The debris tray of a pool floor cleaner hangs under its chassis, and a lever on each side must hold it and let it go at a finger's push. Figures are for the left side: x from the middle plane, z from the floor, y from the lever's middle.

- **Pivot:** 3 mm pin along y at x 78.5, z 48, fixed in the tray.
- **Tray wall behind you:** x = 70 above z 37, about 62.5 below z 30. The bay is 35.4 mm wide, and 31.8 mm between the pin's supports.
- **Chassis plate:** top at z 68.5, with two windows, |y| from 7.7 to 15.8, x from 76.8 to 83.8.
- **Spring:** 7 mm across, at z 40.7, pushing outward with 8.4 N from a seat at x 69.7; 7.3 mm long when latched.
- **Wheel:** begins at x 92. A finger must fit between.

Lifting the flooded tray puts 24 N on each lever. Pushing the tray up must latch it. At most 10 N at the finger, in pool water. 300,000 a year.

One acetal moulding makes pad, pivot and hooks. It is a 3 mm plate, 31 mm wide. Below the pivot it steps 7 mm inward, which leaves 18 mm between its grip ridges and the wheel for a finger, instead of 11.

Two hooks reach 2.0 mm over the chassis plate. An 8° swing moves them 2.9 mm, so they clear. Their tops slope, so the windows' edges push them aside when the tray goes up.

The holding faces are flat, with no wedge action. At the hook's tip, 24 N acts 3.7 mm from the pivot and would open it with 89 N mm. The spring holds with 61 N mm, and friction of 0.15 at 20.6 mm adds 74, so it stays shut.

Opening needs 10.5 N × 7.3 / 26 = 3 N at the pad. Ribs on the back stop the swing at both ends, a short peg centres the spring, and three ridges give the finger grip.

CAD program (build123d, mm):

```python
"""Release lever."""

import math
from functools import cache
from build123d import *

WALL = 2.5
DRAFT = 0.6  # on ribs and posts
LEAN = math.tan(math.radians(DRAFT))
BOTH = (1, -1)
RIM_Z = 66  # where the base meets the chassis
PLATE_Z = RIM_Z + WALL
HULL = [(RIM_Z, -136.5, 77.5, -121.6, 88.5, -62), (48, -133.5, 77, -118, 88, -62), (39, -131, 64, -117, 87.5, -58), (30, -115, 52, -107, 86.5, -54), (19.5, -89, 44, -82, 80, -44)]
FLOOR_Z = HULL[-1][0]
BAY_X = 70
CRANK = 7
CRANK_Z = (30, 37)
LEVER_AT, LEVER_HALF, LEVER_THICK, HOOK_Y, HOOK_REACH, LEVER_SWING = (78.5, 48), 15.5, 3, 8, 2.2, 8
HOOK_PLAY = 0.1
LEVER_SPRING = {"wire": 0.7, "coils": 4, "free": 11.3, "fitted": 7.3, "z": 40.7}


def prism(plane, points, start, end):
    """A polygon on a plane, drawn out from start to end along the plane's normal."""
    with BuildPart() as body:
        with BuildSketch(plane.offset(start)):
            with BuildLine():
                Polyline(*points, close=True)
            make_face()
        extrude(amount=end - start, dir=plane.z_dir)
    return body.part


def rod(d, start, end):
    way = Vector(end) - Vector(start)
    return Solid.make_cylinder(d / 2, way.length, Plane(start, z_dir=way))


def rib(xs, ys, root, tip, lean=LEAN):
    """An upright block that has these sizes at its tip and grows toward its root."""
    (x0, x1), (y0, y1) = sorted(xs), sorted(ys)
    ends = [(root, abs(tip - root) * lean), (tip, 0)]
    return Solid.make_loft([Wire.make_polygon([(x0 - g, y0 - g, z), (x1 + g, y0 - g, z), (x1 + g, y1 + g, z), (x0 - g, y1 + g, z)]) for z, g in ends], ruled=True)


def post(at, d, root, tip, lean=LEAN):
    """An upright round that has this diameter at its tip and grows toward its root."""
    height = abs(tip - root)
    return Solid.make_cone(d / 2 + height * lean, d / 2, height, Plane((*at, root), x_dir=(1, 0, 0), z_dir=(0, 0, tip - root)))


def bay_wall(z):
    return BAY_X - (RIM_Z - z) * LEAN - CRANK * (z <= CRANK_Z[0])


@cache
def make_release_lever():
    """About its pivot, with +x outward. Pressing the pad in swings both hooks off the chassis; their faces are square to the load, and the spring and friction keep them shut under the flooded tray."""
    (x, z), half = LEVER_AT, LEVER_THICK / 2
    catch, pad, spring = PLATE_Z - z, FLOOR_Z - 2 - z, LEVER_SPRING["z"] - z
    low, high, stop = CRANK_Z[0] - z, CRANK_Z[1] - z, pad + 5.5
    outside = [(half, RIM_Z - 3 - z), (half, high - 1), (half - CRANK, low - 1), (half - CRANK, pad)]
    inside = [(-half - CRANK, pad), (-half - CRANK, low), (-half, high), (-half, RIM_Z - 3 - z)]
    hook = [(-half, catch - 8), (-half, catch + HOOK_PLAY), (-half - HOOK_REACH, catch + HOOK_PLAY), (-half - HOOK_REACH, catch + 1.2), (0, catch + 5.5), (half - 0.6, catch + 5.5), (half, catch), (half, catch - 8)]
    swing = math.radians(LEVER_SWING)
    open_stop = (x - bay_wall(z + stop) + (stop - 1) * math.sin(swing)) / math.cos(swing)
    with BuildPart() as lever:
        add(prism(Plane.XZ, outside + inside, -LEVER_HALF, LEVER_HALF))
        add(rod(6.6, (0, -LEVER_HALF, 0), (0, LEVER_HALF, 0)))
        for side in BOTH:
            add(prism(Plane.XZ, hook, *sorted((side * HOOK_Y, side * LEVER_HALF))))
        inward = Plane((0, 0, 0), x_dir=(0, 0, 1), z_dir=(-1, 0, 0))
        add([inward * rib((at - 1, at + 1), (-3.3, 3.3), root, reach) for at, root, reach in ((12, half, x - bay_wall(z + 13)), (stop, half + CRANK, open_stop))])
        add(inward * post((spring, 0), 4.4, half, half + 3.3))
        add([rod(1.8, (half - CRANK, -LEVER_HALF + 2, pad + 1.5 + 3 * k), (half - CRANK, LEVER_HALF - 2, pad + 1.5 + 3 * k)) for k in range(3)])
        add(rod(3.2, (0, -LEVER_HALF, 0), (0, LEVER_HALF, 0)), mode=Mode.SUBTRACT)
    return lever.part


result = make_release_lever()
```
